The body of our tracked model overhangs the tub on both sides. Between each overhang's floor and the tub's rim is a 9 mm gap; this part fills it and rests the body on the tub.

- Floor: ABS sheet 1.5 mm thick, underside 9 mm above the rim. Its inner edge lies 1.5 mm inside the tub's outer face.
- The gap runs 507.5 mm, from the back of the bow plate (datum) to the stern plate.
- The floor is cut to suit this part, so you may notch its inner edge. Two beams already use it, at 67 and 489 mm, 6 mm wide each.
- The rim offers a 5 mm wide flat, flush with the tub's outer face.

Load: 1 kg of body, and now and then a hand leaning on the roof with 50 N. The track throws grit at it from 12 mm away. One person assembles the body, with no fixture. Make 20 a year.

This is a long, narrow wall in plain compression. If one side takes the whole 60 N, it spreads over 507.5 x 1.5 mm, less than 0.1 MPa, so strength decides nothing. Joining it straight does.

I cut it by laser from the same 1.5 mm ABS as the floor, so that it can be solvent welded. It is 507.5 mm long and 9 mm high, and its outside comes flush with the tub's.

A 9 mm strip that long won't stay straight by itself while the solvent sets. Four tabs on its top edge, each 12 mm wide and 1.5 mm high, drop into notches in the floor and hold it in line without a fixture. They stand 150 mm apart, at 17, 167, 317 and 467 mm from the bow plate, which keeps them clear of both beams. As high as the floor is thick, they end flush with its upper face.

The model, in CadQuery:

```python
"""Skirt."""

import cadquery as cq

LENGTH = 522
HULL_T = 1.5
FLOOR_T = 1.5
SPONSON_Z = 103
BOW_Y = 11.5
SKIRT_TAB_YS = (30, 180, 330, 480)
SKIRT_TAB = 12
RIM_Z = 94

FLOOR_START = BOW_Y + HULL_T
FLOOR_L = LENGTH - HULL_T - FLOOR_START

tabs = (
    cq.Workplane("XY")
    .pushPoints([(y - FLOOR_START, SPONSON_Z - RIM_Z) for y in SKIRT_TAB_YS])
    .box(SKIRT_TAB, FLOOR_T, HULL_T, centered=(True, False, False))
)

result = (
    cq.Workplane("XY")
    .box(FLOOR_L, SPONSON_Z - RIM_Z, HULL_T, centered=False)
    .union(tabs)
)
```
